Each motor in a surgical robot's tool carriage hands its rotation to a removable coupling. This part sits on the motor's shaft, makes that connection and gives way if the coupling lands at the wrong angle.
- Datum: the carriage's top face, z = 0, on the motor's axis.
- It slides on the motor's shaft, which is 4 mm in diameter and ends at z = −3, by a ball spline nut, 8 mm across and 12 long, pressed into it from below.
- It works in a 16 mm pocket with its floor at z = −18, under a 3 mm lid with a 12.6 mm hole, which must retain it.
- A spring of 12 mm outside and 10.4 inside diameter pushes up with 4 N when it is 12.5 mm long.
- The coupling's face stands at z = 2.9. Its tang reaches down to z = 0.5, with flanks at −1 and +3 mm from the axis at z = 2.3, tapering 8° a side.
- 0.45 N m at peak, both ways, without play.
- 640 a year.

Everything but the slot is round, so it is turned from 6061-T6 and anodised.

From the top down, a 12 mm head passes the lid's hole with 0.3 mm all round and stands 2.3 mm proud. A 15 mm flange stays under the lid, so the disc can't jump out; its underside, at z = −5.5, gives the spring its 12.5 mm. The 10 mm hub below guides the spring inside and ends 2 mm above the pocket's floor. That is enough travel for a 1.8 mm tang that misses its slot.

The slot copies the tang's 8° flanks but is 2.4 mm deep, 0.6 more than the tang enters. The wedge therefore seats on both flanks and never on the floor, which removes the play. The angle is shallow enough for friction to hold it against the torque. Lying off centre, the slot accepts the tang at one angle only. The nut's seat is reamed to 7.98 mm for the press fit.

The model, in CadQuery:

```python
"""Drive disc. A tang that misses pushes it in, and it springs out when the motor has turned the slot under it."""

import math
import cadquery as cq

# the sprung disc on a motor's shaft, which the tool holds 1 off the lid
DRIVER_D, DRIVER_TOP = 12, 2.3
DRIVER_FLANGE, DRIVER_RIM = 15, (-5.5, -4)
DRIVER_HUB, DRIVER_FOOT = 10, -16

# the disc slides on a preloaded ball spline, which has no play
SPLINE_NUT, SPLINE_LONG = 8, 12

# off the middle, so that each coupling drops in at one angle only
TANG_MOUTH = (-1, 3)
TANG_DEEP, TANG_GAP, TANG_TAPER = 1.8, 0.6, 8

NUT_SEAT_D = SPLINE_NUT - 0.02
NUT_SEAT_DRILL = SPLINE_NUT - 0.2
NUT_SEAT_DEEP = SPLINE_LONG + 0.6
NUT_SEAT_WAY = 4.5
CHAMFER = 0.3


def tang_slot(face):
    """The tang's slot along Y; face: the level of the slot's mouth."""
    deep = TANG_DEEP + TANG_GAP
    lean = deep * math.tan(math.radians(TANG_TAPER))
    left, right = TANG_MOUTH
    return (
        cq.Workplane("XZ")
        .polyline([(left, face), (left + lean, face - deep), (right - lean, face - deep), (right, face)])
        .close()
        .extrude(DRIVER_D, both=True)
    )


# (diameter, z)
DRIVE_DISC = [
    (NUT_SEAT_WAY, DRIVER_TOP),
    (DRIVER_D, DRIVER_TOP),
    (DRIVER_D, DRIVER_RIM[1]),
    (DRIVER_FLANGE, DRIVER_RIM[1]),
    (DRIVER_FLANGE, DRIVER_RIM[0]),
    (DRIVER_HUB, DRIVER_RIM[0]),
    (DRIVER_HUB, DRIVER_FOOT),
    (NUT_SEAT_D, DRIVER_FOOT),
    (NUT_SEAT_D, DRIVER_FOOT + SPLINE_LONG),
    (NUT_SEAT_DRILL, DRIVER_FOOT + SPLINE_LONG),
    (NUT_SEAT_DRILL, DRIVER_FOOT + NUT_SEAT_DEEP),
    (NUT_SEAT_WAY, DRIVER_FOOT + NUT_SEAT_DEEP + 0.6),
]

disc = (
    cq.Workplane("XZ")
    .polyline([(d / 2, z) for d, z in DRIVE_DISC])
    .close()
    .revolve(360, (0, 0, 0), (0, 1, 0))
)

# lead-in chamfers on both ends and on the flange
disc = disc.faces(">Z or <Z").edges().chamfer(CHAMFER)
disc = disc.edges("%CIRCLE").edges(cq.selectors.RadiusNthSelector(-1)).chamfer(CHAMFER)

result = disc.cut(tang_slot(DRIVER_TOP))
```
